- Closes the lower end of a milling head's spindle housing, and sprays coolant on the cutter.
- Housing face: 200 mm across, with four M8 threads on a 176 mm circle, at 45 degrees to the feed.
- Coolant arrives at 30 bar from a 7 mm hole in that face, 88 mm from the axis.
- The spindle's nose, 128.57 mm across, turns inside the cap at up to 2,500 rpm and ends 35 mm below the housing face.
- Two drive keys stand 12.5 mm out of the nose's end; their corners sweep a circle of 130 mm.
- The outer rings of the spindle's lower bearings, 150 mm across, end flush with the housing face; the cap keeps them in.
- The jets must clear the nose and meet on the axis, about 200 mm below the housing face.
- Air with oil mist flows out round the nose and should keep chips away.
- Nothing may stand out beyond the housing's diameter, since the head works close to walls.
- Quantity: 12 a year.

A ring suits the job, so it is turned from C45 hollow bar, 200 mm across and 15 mm thick, then drilled and blackened. Its flat upper face reaches 10 mm under the bearings' outer rings. Its bore leaves 0.3 mm round the nose. That narrow gap speeds up the escaping air: 10 m/s takes about 73 l/min. The flow of mist isn't given, so whether it holds chips off is still to be tried.

The coolant stays inside the ring. An 11 x 2 O-ring seals the joint, and an 8 mm hole leads to a cross drilling of 7 mm at mid-thickness, with 4 mm of metal on either side. A notch in the rim gives that drill a square start, and an M10 plug closes it without standing out.

Three 4 mm jets leave the cross drilling, 24 mm apart, each aimed at a point on the axis 220 mm down. The middle one passes the nose's edge with more than 6 mm to spare. The drive keys are why the jets meet 20 mm below the brief's round figure: 47.5 mm below the housing face, the keys' corners would cut 0.6 mm into a middle jet aimed 200 mm down. Aimed at 220 mm, it clears them by 0.9 mm.

The four M8 heads are sunk 9 mm, below the lower face. But nothing in its shape centres the cap, as the bearings leave a spigot no room in the housing's bore: in their 9 mm holes the screws let it shift by 0.5 mm, more than the gap round the nose, and it could rub at full speed. So shims centre it, each time it is fitted: it goes on before the drive keys, with three strips of 0.25 mm shim spaced evenly round the nose, which come out once the screws are tight. That leaves a gap of at least 0.2 mm all round.

The part in build123d (millimetres):

```python
"""Quill nose cap."""

import math
from build123d import *

X, Y, Z = Vector(1, 0, 0), Vector(0, 1, 0), Vector(0, 0, 1)
ADD = Mode.ADD
CUT = Mode.SUBTRACT
HERE = Location()


def frame(origin, z_dir, x_dir=None):
    """The place whose z axis is z_dir."""
    return Plane(origin, x_dir or (Y if abs(z_dir.X) > 0.9 else X), z_dir).location


def circle(diameter, count, z=0, start=0):
    turns = [math.radians(start + 360 * k / count) for k in range(count)]
    return [(diameter / 2 * math.cos(a), diameter / 2 * math.sin(a), z) for a in turns]


class Bolts:
    """A pattern of like screws. seats: where the heads bear; out: the way they come out; grip: the thickness clamped."""

    def __init__(self, d, length, grip, out, seats):
        self.d, self.length, self.grip, self.out, self.seats = d, length, grip, out, seats

    def clear(self, sink=0):
        """Cuts the clearance holes, with counterbores sink deep."""
        steps = [(CLEARANCE[self.d], -self.out, self.grip)] + [(HEAD[self.d] + 2, self.out, sink)] * (sink > 0)
        add([Solid.make_cylinder(d / 2, length, Plane(frame(seat, way))) for d, way, length in steps for seat in self.seats], mode=CUT)

    def holes(self, depth=None):
        """Diameter, mouths, way and depth of the tapped holes in the piece underneath."""
        return self.d, [Vector(seat) - self.out * self.grip for seat in self.seats], -self.out, depth or self.length - self.grip + self.d / 2

    def tap(self, depth=None):
        rods(*self.holes(depth), CUT)

    def threads(self, depth=None):
        """The tapped holes as a bought unit lists them."""
        reach = self.grip + depth if depth else self.length + self.d / 2
        ends = [(Vector(seat) - self.out * self.grip, Vector(seat) - self.out * reach) for seat in self.seats]
        return [thread(False, self.d, PITCH[self.d], mouth, floor) for mouth, floor in ends]


def thread(male, d, pitch, start, end):
    return {"male": male, "d": d, "pitch": pitch, "from": list(start), "to": list(end)}


CLEARANCE = {5: 5.5, 6: 6.6, 8: 9, 10: 11, 12: 13.5, 16: 17.5, 20: 22, 24: 26, 30: 33}
HEAD = {5: 8.5, 6: 10, 8: 13, 10: 16, 12: 18, 16: 24, 20: 30, 24: 36, 30: 45}
PITCH = {5: 0.8, 6: 1, 8: 1.25, 10: 1.5, 12: 1.75, 16: 2, 20: 2.5, 24: 3, 30: 3.5}
FEED_RING_SEAT = (15, 1.5)
HEAD_PASSAGE_D = 8
JET_D, JET_GALLERY, JETS_X, JET_AIM, NOSE_FEED = 4, (7, 84), (-24, 0, 24), 220, 88  # the gallery's bore and place; the jets meet that far below the housing face, to clear the drive keys
QUILL_D = 200
QUILL_L = 340
QUILL_CAP_T = (15, 25)
HEAD_NOSE_D = 128.57
QUILL_CAP_BOLTS = [Bolts(8, 25, 6, -Z, circle(176, 4, -6, 45)), Bolts(8, 25, 12, Z, circle(176, 4, QUILL_L + 12, 45))]
SCREW_PLUG = (10, 8)
GALLERY_PLUG = frame((38, JET_GALLERY[1], -QUILL_CAP_T[0] / 2), X)
GALLERY_TAP, GALLERY_NOTCH = 13, ((GALLERY_PLUG.position.X, 80), (JET_GALLERY[1] - 10, 105), 4)  # the notch gives the drill a square start


def rods(d, starts, way, length, mode=ADD):
    """A cylinder from each start."""
    with Locations(*[frame(start, way) for start in starts]):
        Cylinder(d / 2, length, align=(Align.CENTER, Align.CENTER, Align.MIN), mode=mode)


def outline(corners):
    """A face from corners (u, v) or (u, v, radius)."""
    points, edges, ends = [Vector(c[0], c[1]) for c in corners], [], []
    for k, (point, corner) in enumerate(zip(points, corners)):
        radius = corner[2] if len(corner) > 2 else 0
        back, on = (points[k - 1] - point).normalized(), (points[(k + 1) % len(points)] - point).normalized()
        half = math.radians(back.get_angle(on)) / 2
        reach = radius / math.tan(half)
        ends.append((point + back * reach, point + on * reach))
        if radius:
            edges.append(Edge.make_three_point_arc(ends[-1][0], point + (back + on).normalized() * (radius / math.sin(half) - radius), ends[-1][1]))
    edges += [Edge.make_line(ends[k - 1][1], ends[k][0]) for k in range(len(ends)) if (ends[k - 1][1] - ends[k][0]).length > 1e-6]
    return Face(Wire(edges))


def prisms(axis, sections, span, mode=ADD):
    """Outlines drawn out along an axis; their corners are (y, z), (x, z) or (x, y)."""
    plane, way = {"x": (Plane.YZ, X), "y": (Plane.XZ, Y), "z": (Plane.XY, Z)}[axis]
    extrude([Pos(way * min(span)) * (plane * outline(corners)) for corners in sections], abs(span[1] - span[0]), dir=way, mode=mode)


def prism(axis, corners, span, mode=ADD):
    prisms(axis, [corners], span, mode)


def rounded(u, v, radius):
    """Corners of a rectangle between the limits u and v."""
    return [(u[0], v[0], radius), (u[1], v[0], radius), (u[1], v[1], radius), (u[0], v[1], radius)]


def turned(profile, mode=ADD, at=HERE):
    """A profile of (radius, z) revolved about the z axis of a place."""
    revolve(at * (Plane.XZ * outline(profile)), at.z_axis, mode=mode)


def coolant_jets():
    """From below the nose cap up into its gallery: mouth, way and length of each."""
    ends = [Vector(x, JET_GALLERY[1], -QUILL_CAP_T[0] / 2) for x in JETS_X]
    return [(end - way * 10, way, 10) for end in ends for way in [(end + Z * JET_AIM).normalized()]]


with BuildPart() as cap:  # shims centre its bore on the nose when it is fitted
    turned([(HEAD_NOSE_D / 2 + 0.3, 0), (QUILL_D / 2, 0), (QUILL_D / 2, 3 - QUILL_CAP_T[0]), (QUILL_D / 2 - 3, -QUILL_CAP_T[0]), (HEAD_NOSE_D / 2 + 0.3, -QUILL_CAP_T[0])])
    QUILL_CAP_BOLTS[0].clear(10)
    rods(FEED_RING_SEAT[0], [(0, NOSE_FEED, 0)], -Z, FEED_RING_SEAT[1], CUT)
    rods(HEAD_PASSAGE_D, [(0, NOSE_FEED - 1, 0)], -Z, QUILL_CAP_T[0] - 4, CUT)
    prism("z", rounded(*GALLERY_NOTCH), (-QUILL_CAP_T[0], 0), CUT)
    with Locations(GALLERY_PLUG):
        rods(JET_GALLERY[0], [(0, 0, 0)], -Z, GALLERY_PLUG.position.X - JETS_X[0] + 4, CUT)
        rods(SCREW_PLUG[0], [(0, 0, 0)], -Z, GALLERY_TAP, CUT)
    for mouth, way, length in coolant_jets():
        rods(JET_D, [mouth], way, length, CUT)

result = cap.part
```
